This cover closes the far side of a drill stand's carriage, hides the return spring and shows how deep the drill has gone. Datum: column axis and carriage underside; x is negative toward the drill, y positive toward this cover.

- It lies on a seat in the carriage at y 15, from z 20 to 80 behind x −52, and up to z 54 ahead of it. The seat's front edge leans from x −80.8 at z 20 to x −75.4 at z 54.
- Clear the column (25.23 mm), a 20 mm spring at x −26 and a depth rod at x −43, whose 14 mm clip travels between z 24 and z 80.
- A second cover meets it at y = 0. That one has 6 mm posts with 2.3 mm pilots, ending at y −7.2, at x −70.5 and −55.5, z 30. Fasten to them from this side with 2.9 × 9.5 tapping screws; the carriage has a 10 mm opening at the first and a large window round the second.
- Behind the column the second cover has two windows, 7 mm high, at z 30 and 70, with a catching edge at y −2 outward of x 14.9. Between them, from z 45 to 55, its lip reaches to y 1.5 just inside this cover's wall and keeps the two edges in line.
- A fixed pointer at x −26 has its inner face at y 18.7. Its tip is at z 20 with no feed and z 80 at 60 mm.
- Make 50,000 a year.

Scale, screw seats and snap hooks can all come out of one mould, so the cover is ABS with a 2 mm wall.

The posts end beyond the middle of the carriage, and the screws are only 9.5 mm long. Two tubes, 9.5 mm outside, therefore reach through the carriage to y −7. Each has a 6.6 mm well for the screw's head and a 2 mm floor for it to pull on.

At the rear seam, two hooks 1.3 mm thick reach 4.5 mm into the other cover, and their 0.8 mm barbs catch its windows. Openings behind the barbs let the mould form them without a slide.

The scale is a raised plate, 14 mm wide and 64 mm high. Its face at y 18.2 leaves 0.5 mm under the pointer. Marks 0.3 mm deep stand every 2 mm from z 20 to z 80, with a long one every 10 mm, so the pointer reads the feed directly.

The part in CadQuery (millimetres):

```python
"""Far cover. Carries the screw wells, the seam's hooks and the depth scale."""

from math import radians, tan
import cadquery as cq

STROKE = 60
SHELL, PLASTIC_DRAFT, LEAST_DRAFT = 2, 1, 0.6  # mouldings
CARRIAGE_H = 100
ARM_H = 20
HEAD_W = 32
WINDOW_TOP = CARRIAGE_H - ARM_H
FOOT_X, SLOPE = -83, 9  # foot and lean of the front face
WINDOW_X = -53
SPRING_X = -26
COVER_Y, COVER_STEP_Z, COVER_INSET, COVER_GAP = 17, 54, 2.5, 0.3
COVER_SCREWS = ((-70.5, 30), (-55.5, 30))
POST_Y = 7
WELL_D = 9.5
SNAP_Z = (30, 70)
SNAP_W = 6
SNAP_L = 4.5
SNAP_X = 13.4
SNAP_T = 1.3
SNAP_BARB = 0.8
CATCH_Y = 2
SCREW_HOLE = 3.3
SCREW_WELL = 6.6
SCALE_W, SCALE_T, SCALE_PITCH = 14, 1.2, 2


def front_x(z):
    """The carriage's sloping front, at z above its underside."""
    return FOOT_X + (z - ARM_H) * tan(radians(SLOPE))


def side_view(y):
    """The workplane (x, z) at y; it faces the near side."""
    return cq.Workplane("XZ", origin=(0, y, 0))


def round_bodies(d, length, y, draft):
    """A boss or bore at each cover screw, d across at y, running toward the near side."""
    return side_view(y).pushPoints(COVER_SCREWS).circle(d / 2).extrude(length, taper=draft)


def cover_outline():
    """The cover seen from the side; it steps down ahead of x -52, as its seat does."""
    low, high, step_x = ARM_H + COVER_GAP, WINDOW_TOP - COVER_GAP, WINDOW_X + 1
    points = [(front_x(low) + COVER_INSET, low), (HEAD_W, low), (HEAD_W, high), (step_x, high),
              (step_x, COVER_STEP_Z), (front_x(COVER_STEP_Z) + COVER_INSET, COVER_STEP_Z)]
    sketch = cq.Sketch().polygon(points + points[:1]).vertices().fillet(1.5)
    return sketch.reset().wires().val()


def cover_shell():
    """The far half, in the carriage's frame; it wraps a quarter of the way round the column."""
    depth = COVER_Y + 1
    outline = cover_outline()
    inner = outline.offset2D(-depth * tan(radians(PLASTIC_DRAFT)), "intersection")[0]
    envelope = cq.Solid.makeLoft([outline.moved(side_view(depth).plane.location),
                                  inner.moved(side_view(0).plane.location)], True)
    return (
        cq.Workplane("XY", origin=(FOOT_X / 2, 0, 0))
        .slot2D(-FOOT_X + 2 * COVER_Y, 2 * COVER_Y)
        .slot2D(-FOOT_X + 2 * (COVER_Y - SHELL), 2 * (COVER_Y - SHELL))
        .extrude(CARRIAGE_H)
        .intersect(cq.Workplane(obj=envelope))
    )


def at_seam(x, y, width, depth):
    """A block at each hook of the rear seam, outward of x, drawn from y toward the near side.

    A negative depth runs to the far side; the block always narrows toward the near side.
    """
    grow = max(-depth, 0) * tan(radians(PLASTIC_DRAFT))
    return (
        side_view(max(y, y - depth))
        .pushPoints([(x + SNAP_W / 2, z) for z in SNAP_Z])
        .rect(SNAP_W + 2 * grow, width + 2 * grow)
        .extrude(abs(depth), taper=PLASTIC_DRAFT)
    )


def seam_pads(y):
    """They thicken the far half's wall from y outward."""
    column = cq.Workplane("XY").circle(COVER_Y - 1).extrude(CARRIAGE_H)
    return at_seam(SNAP_X - 0.2, y, SNAP_W + 2 * SHELL, y - COVER_Y / 2).intersect(column)


def hook_windows():
    """The mould reaches the barbs' backs through these."""
    return at_seam(SNAP_X + SNAP_T, -CATCH_Y - 0.05, SNAP_W, -COVER_Y)


def snap_hooks():
    tip, barb = SNAP_X + SNAP_T - 0.1, SNAP_X + SNAP_T + SNAP_BARB
    return (
        cq.Workplane("XY")
        .polyline([(0, -SNAP_L), (tip, -SNAP_L), (barb, -CATCH_Y - 0.5), (barb, 0), (0, 0)])
        .close()
        .extrude(CARRIAGE_H)
        .intersect(at_seam(SNAP_X, 0, SNAP_W, SNAP_L))
    )


def scale_marks(length, depths):
    """Engraved lines of the depth scale, flush at their rear ends."""
    x = SPRING_X + SCALE_W / 2 - 1 - length / 2
    return (
        side_view(COVER_Y + SCALE_T)
        .pushPoints([(x, ARM_H + depth) for depth in depths])
        .rect(length, 0.7)
        .extrude(0.3, taper=10)
    )


scale = (
    cq.Workplane("XY")
    .box(SCALE_W, SCALE_T, STROKE + 4, centered=(True, False, True))
    .edges("|Y")
    .fillet(1.5)
    .translate((SPRING_X, COVER_Y, CARRIAGE_H / 2))
)
depths = range(0, STROKE + 1, SCALE_PITCH)

cover = (
    cover_shell()
    .union(scale)
    .cut(scale_marks(12, [depth for depth in depths if depth % 10 == 0]))
    .cut(scale_marks(6, [depth for depth in depths if depth % 10]))
    .union(round_bodies(WELL_D, COVER_Y - SHELL + POST_Y, COVER_Y - SHELL, LEAST_DRAFT))
    .union(seam_pads(0))
    .union(snap_hooks())
    # The counterbores and screw holes
    .cut(round_bodies(SCREW_WELL, COVER_Y + POST_Y - SHELL, COVER_Y, LEAST_DRAFT))
    .cut(round_bodies(SCREW_HOLE, SHELL, SHELL - POST_Y, PLASTIC_DRAFT))
    .cut(hook_windows())
)

result = cover
```
